This shaft carries the thumb's push to a pipette's piston rod, and its thread sets the volume. Heights start at the floor of the cup in which it stands.

- Cup: bore 7 mm, 4.2 mm deep, vented. The shaft must enter with less than 4 N, sit without rattle and pull out by hand.
- Brass nut: M5 × 0.8, 7 mm long, with a 6.8 mm bore below the thread. The thread's lower end is at 44.7 mm for 200 µL and 30.3 mm for 20 µL. Stop it 0.6 mm beyond each.
- Frame floor: 4.1 mm hole, 53.1 to 55.1 mm; the shaft must lift the frame. Digit wheels with 4.1 mm bores turn on it up to 63.8 mm.
- Dial hub: bore 4.05 mm, resting on the top end at 71.2 mm. For calibration it is freed and clamped again at any angle, with the shaft held from below.
- Thumb load 45 N downward.
- 70% ethanol, no autoclave.
- 3,000 a year.

One turned shaft does the pushing, the setting and both end stops. Stainless 303 machines freely, resists ethanol and runs well in a brass nut.

The lower 29.7 mm is 6.6 mm thick and passes inside the nut's bore. Its shoulder stops the nut below 20 µL. A groove at 52.3 mm takes an E-clip, which stops the nut above 200 µL and lifts the frame by its floor.

Near the foot a groove holds a soft O-ring, squeezed 0.15 mm a side in the cup. It centres the shaft without a tight fit.

Above the clip the shaft is a plain 4 mm journal for the floor, wheels and hub. Its end is tapped M2.5, so a screw can clamp the hub at any angle, and a 3 mm hexagon socket in the foot holds the shaft meanwhile. The 45 N gives 5.6 MPa in the 3.2 mm clip groove and about 7 MPa under the hub.

The model, in FreeCAD:

```python
"""Spindle. From its plug end, whose socket takes the 3 mm key for calibration."""

import math
import FreeCAD as App
import Part
from FreeCAD import Vector

SCREW_PITCH = 0.8
TURNS = 18
SETTING = TURNS * SCREW_PITCH
SPARE_TURN = 270  # degrees beyond each end of the range, for calibration
SPARE = SPARE_TURN / 360 * SCREW_PITCH
BAR_Z = 65
BAR_H = 6
BAR_TOP = BAR_Z + BAR_H
POST_SCREW = 2.5
POST_TAP = 5.5
ROD_L = 75.5
HEAD_Z = BAR_TOP + ROD_L
CUP_FLOOR = 7.8
SOCKET_AF = 3
SOCKET_H = 1.8
BODY_Z = 177.5
BODY_H = 48.5
BODY_TOP = BODY_Z + BODY_H
FLOOR_Z = 209.4
FLOOR_H = 2
SPINDLE_D, JOURNAL_D, PLUG_D, PLUG_GROOVE, PLUG_RING = 5, 4, 6.6, 5.3, 1.55
NUT_THREAD = 7
E_CLIP_T = 0.6
E_CLIP_Z = FLOOR_Z - FLOOR_H - 0.2 - E_CLIP_T
NUT_TOP, SPINDLE_Z, SPINDLE_TOP = E_CLIP_Z - SPARE, HEAD_Z + CUP_FLOOR, BODY_TOP - 0.5
SHOULDER_Z = NUT_TOP - NUT_THREAD - SETTING - SPARE


def turned(profile):
    """A solid of revolution about z from (diameter, height) corners."""
    points = [Vector(d / 2, 0, z) for d, z in profile]
    face = Part.Face(Part.makePolygon(points + points[:1]))
    return face.revolve(Vector(0, 0, 0), Vector(0, 0, 1), 360)


def groove(z, width, floor, outside):
    """The corners of a groove whose middle is at z, upward."""
    return [(outside, z - width / 2), (floor, z - width / 2), (floor, z + width / 2), (outside, z + width / 2)]


def drill_point(d):
    return d / 2 / math.tan(math.radians(59))


def tapped(top, d, pitch, depth):
    """The corners of a blind tapped hole, from its mouth down to the axis."""
    floor = top - depth - 3 * pitch
    return [(d, top), (d, top - depth), (d - pitch, top - depth), (d - pitch, floor), (0, floor - drill_point(d - pitch))]


shoulder, clip, top = SHOULDER_Z - SPINDLE_Z, E_CLIP_Z - SPINDLE_Z, SPINDLE_TOP - SPINDLE_Z
spindle = turned([(0, 0), (PLUG_D - 0.8, 0), (PLUG_D, 0.4), *groove(PLUG_RING, 1.3, PLUG_GROOVE, PLUG_D), (PLUG_D, shoulder),
                  (JOURNAL_D, shoulder), (JOURNAL_D, shoulder + 1.3), (SPINDLE_D, shoulder + 1.3), (SPINDLE_D, clip - 1.5), (JOURNAL_D, clip - 1),
                  *groove(clip + 0.325, 0.65, 3.2, JOURNAL_D), (JOURNAL_D, top), *tapped(top, POST_SCREW, 0.45, POST_TAP)])

corner_r = SOCKET_AF / 2 / math.cos(math.radians(30))
corners = [Vector(corner_r * math.cos(math.radians(a)), corner_r * math.sin(math.radians(a)), 0) for a in range(0, 360, 60)]
socket = Part.Face(Part.makePolygon(corners + corners[:1])).extrude(Vector(0, 0, SOCKET_H))
spindle = spindle.cut(socket)
drilled = turned([(0, 0), (SOCKET_AF, 0), (SOCKET_AF, SOCKET_H + 0.3), (0, SOCKET_H + 0.3 + drill_point(SOCKET_AF))])
spindle = spindle.cut(drilled).removeSplitter()

result = spindle
Part.show(result)
```
